Inside a robot's forearm, one plate carries a motor and the back end of a hollow gear. It stands on a 13 mm wall. Datum is the gear's axis, y up.

- Gear hub: bearing 70 × 90 × 10, which needs 0.5 mm of end room.
- Behind it: seal 56 × 72 × 7 on a cable tube.
- Motor, 7 kg, on the back: axis at (−15.6, −88.6), pilot 80 mm, four M8 screws on a 115 mm circle at 45°. Its 39 mm pinion passes through.
- Read head on the back: two M4 at (±10, 39).
- Wall: 6.6 mm holes at radius 62, at −40°, 20°, 80°, 140° and 200°; 6 mm reamed holes there at −10° and 170°.

Tooth force peaks at 950 N. Grease in front, dry behind. The plate enters edge first, upright, through a 224 mm bore. 40 a year.

Gear and pinion must keep their 90 mm centre distance under 950 N, so bearing seat and motor pilot are in the same plate. It is 20 mm thick, which gives room for an 8 mm bearing seat with the seal's seat behind it. A relief 0.5 mm deep keeps the inner ring off the shoulder.

The outline is a 144 mm disc drawn out to the motor's two lower screws. It is 211 mm tall and passes the 224 mm bore.

The motor pulls from behind while the wall is in front, so the wall screws end in M6 threads in the plate. A round pin and a diamond pin locate it; the second locates one way only, so the two cannot fight over their distance. A shallow counterbore takes the diamond pin's collar.

Aluminium 6061-T6 plate is cut by laser. The seats, pin holes and threads are then milled from both sides.

CAD program (FreeCAD, mm):

```python
"""Forearm motor plate. Carries motor 4, the back bearing of the centre gear, the cable tube's seal and the read head of axis 4."""

import math
import FreeCAD as App
import Part
from FreeCAD import Vector

LEAD, SEAL_LEAD = 0.5, 1  # lead-in chamfers; in milled bores they slope at 30 degrees
LEAD_SLOPE = math.tan(math.radians(30))
PRESS = 0.015
PITCH = {4: 0.7, 5: 0.8, 6: 1, 8: 1.25, 10: 1.5, 12: 1.75, 16: 2, 20: 2.5}
AHEAD = Vector(1, 0, 0)
UP = Vector(0, 0, 1)


def polar(r, angle, x=0, y=0):
    return x + r * math.cos(math.radians(angle)), y + r * math.sin(math.radians(angle))


def ring(r, count, start=0):
    return tuple(polar(r, start + 360 * k / count) for k in range(count))


def mirrored(*points):
    """The points, and their images across the x axis."""
    return (*points, *((x, -y) for x, y in reversed(points) if y))


def arcs(circles):
    """For each circle, counter-clockwise: its centre, radius and the angles between which a taut band lies on it."""
    leaves = [math.degrees(math.atan2(b[1] - a[1], b[0] - a[0]) - math.acos((a[2] - b[2]) / math.dist(a[:2], b[:2])))
              for a, b in zip(circles, circles[1:] + circles[:1])]
    return [(*c, leaves[k - 1], leaves[k - 1] + (leaves[k] - leaves[k - 1]) % 360) for k, c in enumerate(circles)]


def outline(circles):
    """Arcs and tangents round the circles."""
    bows = [[Vector(*polar(r, a, x, y), 0) for a in (start, (start + end) / 2, end)] for x, y, r, start, end in arcs(circles)]
    edges = []
    for bow, after in zip(bows, bows[1:] + bows[:1]):
        edges += [Part.Arc(*bow).toShape(), Part.LineSegment(bow[2], after[0]).toShape()]
    return Part.Wire(edges)


def below(face, depth):
    return face * App.Placement(Vector(0, 0, -depth), App.Rotation())


def drill(face, points, d, depth):
    """The tools for holes into a face."""
    return [Part.makeCylinder(d / 2, depth, Vector(x, y, -depth)).transformed(face.toMatrix()) for x, y in points]


def tapped(face, bolts):
    d, length, grip, points = bolts
    return drill(face, points, d, math.ceil(length - grip + 2 * PITCH[d]))


def bore(mouth, r, depth, lead=LEAD):
    """The tool for a round seat, from its mouth down."""
    if lead:
        profile = [(0, -depth), (r, -depth), (r, -lead / LEAD_SLOPE), (r + lead, 0), (0, 0), (0, -depth)]
        section = Part.Face(Part.makePolygon([Vector(x, 0, z) for x, z in profile]))
        tool = section.revolve(Vector(0, 0, 0), UP, 360)
    else:
        tool = Part.makeCylinder(r, depth, Vector(0, 0, -depth))
    return tool.transformed(mouth.toMatrix())


SMALL_PINION = (1.5, 24)  # module, teeth
SMALL_PILOT = 40
SMALL_BOLTS = (8, 20, 10, ring(57.5, 4, 45))  # thread, screw length, thickness under the heads, places on the joint face
CENTRE_GEARS = {1: (124, 25), 4: (96, 16)}  # teeth, width
MOTOR_4_BELOW = SMALL_PINION[0] * (SMALL_PINION[1] + CENTRE_GEARS[4][0]) / 2
MOTOR_4_SWING = 10  # degrees from straight below the gear, toward -x
AIR_GAP = 1
HEAD_SIZE = (15, 28, 10)
HEAD_SCREWS_AT = 10.5
HEAD_TURNS = {1: 235, 2: 215, 3: 180, 4: 90, 5: 150, 6: 108}
SCALES = {1: (51, 54), 2: (105, 109), 3: (80, 84), 4: (25, 27.5), 5: (44, 49), 6: (63, 69)}  # inner and outer radius


def head_bolts(axis):
    return 4, 16, HEAD_SIZE[2], mirrored((SCALES[axis][1] + AIR_GAP + HEAD_SCREWS_AT, 10))


TUBES = {1: (55, 47), 4: (28, 22)}
TUBE_SEALS = {1: (55, 65, 12), 4: (28, 36, 7)}
PLATE_4 = 20
BULKHEAD_4 = 13
PLATE_4_R = 72
GEAR_4_BEARING = (35, 45, 10)
PINION_4_WAY = 21
GEAR_4_SEAT = 8
GEAR_4_RELIEF = (41, 0.5)
PLATE_4_BOLTS = (6, 25, BULKHEAD_4, tuple(polar(62, a - MOTOR_4_SWING) for a in range(-30, 211, 60)))
PLATE_4_PIN, PLATE_4_PINS = (6, 20), tuple(polar(62, a - MOTOR_4_SWING) for a in (0, 180))
PLATE_4_DIAMOND_COLLAR = (8, 2)  # diameter, thickness; on the second of the two pins, shut in between plate and wall
MOTOR_4_AT = polar(MOTOR_4_BELOW, 270 - MOTOR_4_SWING)
PLATE_4_OUTLINE = ((0, 0, PLATE_4_R), *((MOTOR_4_AT[0] + x, MOTOR_4_AT[1] + y, 10) for x, y in SMALL_BOLTS[3][2:]))
GEAR_4_FACE = App.Placement(Vector(0, 0, PLATE_4), App.Rotation())
MOTOR_4_BACK = App.Placement(Vector(*MOTOR_4_AT, 0), App.Rotation(AHEAD, 180))
HEAD_4_SEAT = App.Placement(Vector(0, 0, 0), App.Rotation(UP, HEAD_TURNS[4]) * App.Rotation(AHEAD, 180))
RELIEF_4_DEPTH, SEAL_4_DEPTH = GEAR_4_SEAT + GEAR_4_RELIEF[1], GEAR_4_SEAT + TUBE_SEALS[4][2] + 2
PLATE_4_CUTS = [
    bore(GEAR_4_FACE, GEAR_4_BEARING[1] - PRESS, GEAR_4_SEAT),
    bore(below(GEAR_4_FACE, GEAR_4_SEAT), *GEAR_4_RELIEF, lead=0),
    bore(below(GEAR_4_FACE, RELIEF_4_DEPTH), TUBE_SEALS[4][1], SEAL_4_DEPTH - RELIEF_4_DEPTH, SEAL_LEAD),
    bore(below(GEAR_4_FACE, SEAL_4_DEPTH), TUBES[4][0] + 2, PLATE_4 - SEAL_4_DEPTH + LEAD, lead=0),
    bore(App.Placement(Vector(*MOTOR_4_AT, PLATE_4), App.Rotation()), PINION_4_WAY, PLATE_4 + LEAD, lead=0),
    bore(MOTOR_4_BACK, SMALL_PILOT, 4),
]
PLATE_4_HOLES = [
    *tapped(GEAR_4_FACE, PLATE_4_BOLTS),
    *drill(GEAR_4_FACE, PLATE_4_PINS, PLATE_4_PIN[0], PLATE_4_PIN[1] / 2),
    *drill(GEAR_4_FACE, PLATE_4_PINS[1:], PLATE_4_DIAMOND_COLLAR[0] + 1, PLATE_4_DIAMOND_COLLAR[1] + 0.1),
    *tapped(MOTOR_4_BACK, SMALL_BOLTS),
    *tapped(HEAD_4_SEAT, head_bolts(4)),
]

plate = Part.Face(outline(PLATE_4_OUTLINE)).extrude(UP * PLATE_4)
for tool in PLATE_4_CUTS + PLATE_4_HOLES:
    plate = plate.cut(tool)

result = plate.removeSplitter()
Part.show(result)
```
